On the port side of an outboard motor a plate carries the steering tiller's bracket. Take the tiller's pivot axis as datum, with distances forward and up. Two M8 bolts hold the plate to the motor, at (-30, 40) and (0, 40) mm; two more hold the bracket to it, at (-37, 13) and (37, 13). The first two clamp the plate on the flattened end of the carrying hoop, whose tube swells outward from 47 mm behind the axis, at heights above 23 mm. A throttle cable leaves through the hollow pivot and needs an M6 threaded adjuster, which must not move the cable when the tiller is raised. The helmsman may push sideways with 200 N on the grip, 220 mm from the pivot. Salt spray; 5,000 a year.

A sideways push of 200 N at 220 mm puts 44 N m into the plate, and it has to feel stiff in the hand. I use 6 mm S355 steel, pierced and blanked in a two-station die.

The most heavily loaded upright section is on the pivot's axis. It is 66 mm high, less a 9 mm bolt hole and the M6 thread, so 51 mm is left. Even with the whole moment across it, 44,000 / (51 × 6² / 6) = 144 MPa, well under 355.

The cable adjuster's thread sits exactly on the pivot's axis. The cable then only twists when the tiller goes up, and the throttle stays where it was. The four bolt holes are 9 mm, to take up the castings' scatter. Both upper corners are cut away: the front one where no bolt needs it, the rear one to clear the hoop's tube. There the plate ends 40.5 mm behind the axis, 6.5 mm short of the swelling. The plate is tumbled and painted.

The model, in OpenSCAD:

```openscad
// Tiller plate.

$fn = 96;

PROP_Z = 120;
CASE_H = 108;
PLATE_T = 3;
LEG_H = 474;
PLATE_Z = PROP_Z + CASE_H;
LEG_Z = PLATE_Z + PLATE_T;
BELL_Z = LEG_Z + LEG_H;
HOOP_H = 37;
HOOP_BOLTS = [-15, 15];
TILLER_Y = 15;
TILLER_Z = 702;
TILLER_PLATE_T = 6;
TILLER_FEET = [[-37, 13], [37, 13]];

HOOP_RISE = BELL_Z + HOOP_H - TILLER_Z;
TILLER_PLATE_OUTLINE = [[-50, -11], [50, -11], [50, 25], [14, HOOP_RISE + 15], [-40.5, HOOP_RISE + 15], [-40.5, 26], [-50, 21]];
TILLER_PLATE_RADII = [8, 8, 8, 8, 8, 3, 3];  // one per corner of the outline
TILLER_PLATE_HOLES = concat(TILLER_FEET, [for (y = HOOP_BOLTS) [y - TILLER_Y, HOOP_RISE]]);

function unit(v) = v / norm(v);

// arc of radius r that rounds corner p, between its neighbours a and b
function corner_arc(a, p, b, r) =
    let (
        u = unit(a - p),
        v = unit(b - p),
        half = acos(u * v) / 2,
        centre = p + unit(u + v) * r / sin(half),
        from = p + u * r / tan(half) - centre,
        start = atan2(from[1], from[0]),
        sweep = sign(cross(v, u)) * (180 - 2 * half),
        steps = ceil($fn * abs(sweep) / 360)
    )
    [for (i = [0 : steps]) centre + r * [cos(start + sweep * i / steps), sin(start + sweep * i / steps)]];

module rounded_polygon(points, radii) {
    n = len(points);
    polygon([
        for (i = [0 : n - 1])
            each corner_arc(points[(i + n - 1) % n], points[i], points[(i + 1) % n], radii[i])
    ]);
}

module blank() {
    difference() {
        rounded_polygon(TILLER_PLATE_OUTLINE, TILLER_PLATE_RADII);
        for (p = TILLER_PLATE_HOLES)
            translate(p) circle(d = 9);
    }
}

// threads are plain, at their major diameter
module adjuster_hole() {
    circle(d = 6);  // on the tiller's axis, so that raising it leaves the throttle alone
}

linear_extrude(TILLER_PLATE_T)
    difference() {
        blank();
        adjuster_hole();
    }
```
